A greased chain links two 12 mm shafts, 152 mm apart, on the side of a washing robot, and this part is the back wall of its case. Distances run from the first shaft along the centre line: that shaft needs a self-aligning 2201 bearing (12 × 32 × 14 mm), the second a 6001 (12 × 28 × 8 mm); the cover, with ends of 30 mm radius, is held by M5 screws at 36 and 72 mm, and a chain shoe by two M5 at 99 and 111 mm, 6 mm above the line. Two M5 screws from the robot's frame meet it at 75 and 91.7 mm, 20.3 and 13.6 mm below the line. The chain runs 14 mm outside it and pulls with up to 327 N; 200 a year.

Both bearings sit in one plate, so the chain's pull stays inside it and the shaft distance can't drift. It is 10 mm 6061-T6, laser-cut to the cover's outline.

The seats are bored 8 mm deep and 0.02 mm tight. A 2 mm lip with a 24 mm hole stops each outer ring and stays clear of the inner. The 2201 goes in from the back, because it is 14 mm wide and its other 6 mm must stand away from the chain. The 6001 goes in from the front and ends flush.

The cover's and the shoe's threads go right through. The frame's screws are countersunk, since the chain runs close over them.

The pull acts 19 mm from the plate's middle: 327 × 19 = 6.2 N m. Across the holes near 72 mm, about 733 mm³ is left, which gives 8.5 MPa.

The model, in CadQuery:

```python
"""Case plate."""

import math
import cadquery as cq

CLEAR = {3: 3.4, 4: 4.5, 5: 5.5, 6: 6.6, 8: 8.5}  # clearance holes
BEARINGS = {2201: (12, 32, 14), 6000: (10, 26, 8), 6001: (12, 28, 8), 6002: (15, 32, 9), 6902: (15, 28, 7), 6903: (17, 30, 7)}
LEAD_IN = 0.5  # chamfer on turned edges
RING_PRESS = 0.02
CELL = 20
SUNK_CONE = 11.2
RAIL_Z = 125
SLOT_Z = (RAIL_Z - CELL / 2, RAIL_Z + CELL / 2)
PIVOT_X = 544
PIVOT_Z = RAIL_Z
ARM_ANGLE = 22
CASE = 152
CASE_SHOE = 105
SHOE_SCREWS = [(-6, -6), (6, -6)]
PLATE_T, PLATE_R, PLATE_LIP_HOLE = 10, 30, 24
CASE_SCREW_X = (36, 72)  # on the centre line, clear of chain and sprocket
POST_X = (465, 483)
MOTOR_X = PIVOT_X - CASE * math.cos(math.radians(ARM_ANGLE))
MOTOR_Z = PIVOT_Z + CASE * math.sin(math.radians(ARM_ANGLE))
SWING_SEAT = 8


def seat_size(bearing):
    """Diameter and depth of a bearing's seat in a plate."""
    _, outside, wide = BEARINGS[bearing]
    return outside - RING_PRESS, wide


def bearing_seat(plate, face, x, bearing, depth=None):
    """A tight seat into the given face, with a lead-in and a lip that touches the outer ring only."""
    seat, wide = seat_size(bearing)
    return (
        plate.faces(face)
        .workplane(origin=(x, 0, 0))
        .cboreHole(PLATE_LIP_HOLE, seat, depth or wide)
        .faces(face)
        .edges("%CIRCLE")
        .filter(lambda e: abs(e.radius() - seat / 2) < 1e-4)
        .chamfer(LEAD_IN)
    )


def make_case_plate():
    """X runs from the first shaft to the second, Y points down from the centre line, and Z toward the chain."""
    c, s = math.cos(math.radians(ARM_ANGLE)), math.sin(math.radians(ARM_ANGLE))
    drop = MOTOR_Z - SLOT_Z[1]
    posts = [((x - MOTOR_X) * c + drop * s, drop * c - (x - MOTOR_X) * s) for x in POST_X]
    screws = [(x, 0) for x in CASE_SCREW_X] + [(CASE_SHOE + x, y) for x, y in SHOE_SCREWS]

    plate = (
        cq.Workplane("XY")
        .center(CASE / 2, 0)
        .slot2D(CASE + 2 * PLATE_R, 2 * PLATE_R)
        .extrude(PLATE_T)
    )
    plate = bearing_seat(plate, "<Z", 0, 2201, SWING_SEAT)
    plate = bearing_seat(plate, ">Z", CASE, 6001)
    return (
        plate.faces(">Z")
        .workplane(origin=(0, 0, 0))
        .pushPoints(screws)
        .hole(5)  # M5
        .faces(">Z")
        .workplane(origin=(0, 0, 0))
        .pushPoints(posts)
        .cskHole(CLEAR[5], SUNK_CONE, 90)
    )


result = make_case_plate()
```
